Six cable sockets on top of a robot's roof plate need a housing; 30 a year. Take the centre of the plate's upper face as datum. The plate is 190 mm wide in x and has M4 threads at (±87, ±57). Roof members 50 mm high stand at each end, with inner faces at y = ±90, and nothing may rise above them. The sockets have M9 threads, are pushed in from inside and face outward at x = ±76, 24 mm up. On the left they stand at y = −2 and −24, on the right at −2, −24, −46 and −68. A 2 mm lid with four M4 screws, heads 2.2 mm high, closes the top at (±61, ±60). A fitter must reach the sockets' backs by hand, and users pull plugs daily.

One strip of 2 mm DC01 with four bends makes a hat section: two feet, two socket walls and a top. The roof members already stand at both open ends, so I leave the ends out and stop 2 mm short of each member. That saves two flanges and their corners.

The top is 44 mm high. Lid and screw heads bring it to 48.2 mm, under the 50 mm limit. A 104 x 150 mm window in the top lets a hand push each socket into its 9.2 mm hole. The lid's threads are clinch nuts in 5.4 mm holes, since 2 mm of sheet is too thin to tap for a lid that comes off often.

Four bends add up their errors across the width, so the feet have 6.5 x 4.5 mm slots instead of round holes. Everything is laser cut flat, and the bends have a 2 mm inner radius.

CAD program (CadQuery, mm):

```python
"""Socket cover. A hat section; the roof members stand before its open ends"""

import cadquery as cq

CLEAR = {2: 2.4, 2.5: 2.9, 3: 3.4, 4: 4.5, 5: 5.5, 6: 6.6}  # ISO 273 medium
ROOF_W = 190
COVER_T, COVER_R, COVER_HALF, COVER_H, COVER_W, COVER_CORNER = 2, 2, 76, 44, 176, 3
COVER_SCREW_AT, COVER_SLOT, SOCKET_Z = (87, 57), 6.5, 24
MOTOR_SOCKETS = ((-1, -24), (1, -68), (1, -2))  # the wall, -1 for left or 1 for right, and y
FEEDBACK_SOCKETS = ((-1, -2), (1, -46), (1, -24))
WINDOW_L, WINDOW_W, WINDOW_R = 104, 150, 6
LID_SCREW_AT = (61, 60)
CLINCH_HOLE = 5.4
PANEL_HOLE = 9.2


def four_of(x, y):
    return [(i * x, j * y) for i in (-1, 1) for j in (-1, 1)]


COVER_HOLES = four_of(*COVER_SCREW_AT)
LID_HOLES = four_of(*LID_SCREW_AT)

side, outside = COVER_HALF + COVER_T / 2, COVER_HALF + COVER_T
right = [
    (COVER_HALF, COVER_H - COVER_T),
    (COVER_HALF, 0),
    (ROOF_W / 2, 0),
    (ROOF_W / 2, COVER_T),
    (outside, COVER_T),
    (outside, COVER_H),
]
left = [(-x, z) for x, z in reversed(right)]
cover = cq.Workplane("XZ").polyline(right + left).close().extrude(COVER_W / 2, both=True)

# each bend has its inner and its outer radius
for x, z, radius in (
    (COVER_HALF, COVER_H - COVER_T, COVER_R),
    (outside, COVER_H, COVER_R + COVER_T),
    (outside, COVER_T, COVER_R),
    (COVER_HALF, 0, COVER_R + COVER_T),
):
    for wall in (-1, 1):
        cover = cover.edges(cq.selectors.NearestToPointSelector((wall * x, 0, z))).fillet(radius)
cover = cover.edges("|Z").edges("<X or >X").fillet(COVER_CORNER)

window = (  # reaches the sockets' backs
    cq.Workplane("XY").rect(WINDOW_L, WINDOW_W).extrude(COVER_H).edges("|Z").fillet(WINDOW_R)
)
slots = (  # slots take up what four bends stray
    cq.Workplane("XY").pushPoints(COVER_HOLES).slot2D(COVER_SLOT, CLEAR[4]).extrude(COVER_H)
)
lid_holes = cq.Workplane("XY").pushPoints(LID_HOLES).circle(CLINCH_HOLE / 2).extrude(COVER_H)
cover = cover.cut(window).cut(slots).cut(lid_holes)

for wall, y in MOTOR_SOCKETS + FEEDBACK_SOCKETS:
    cover = cover.cut(
        cq.Workplane("YZ", origin=(wall * side, y, SOCKET_Z))
        .circle(PANEL_HOLE / 2)
        .extrude(COVER_T, both=True)
    )

result = cover
```
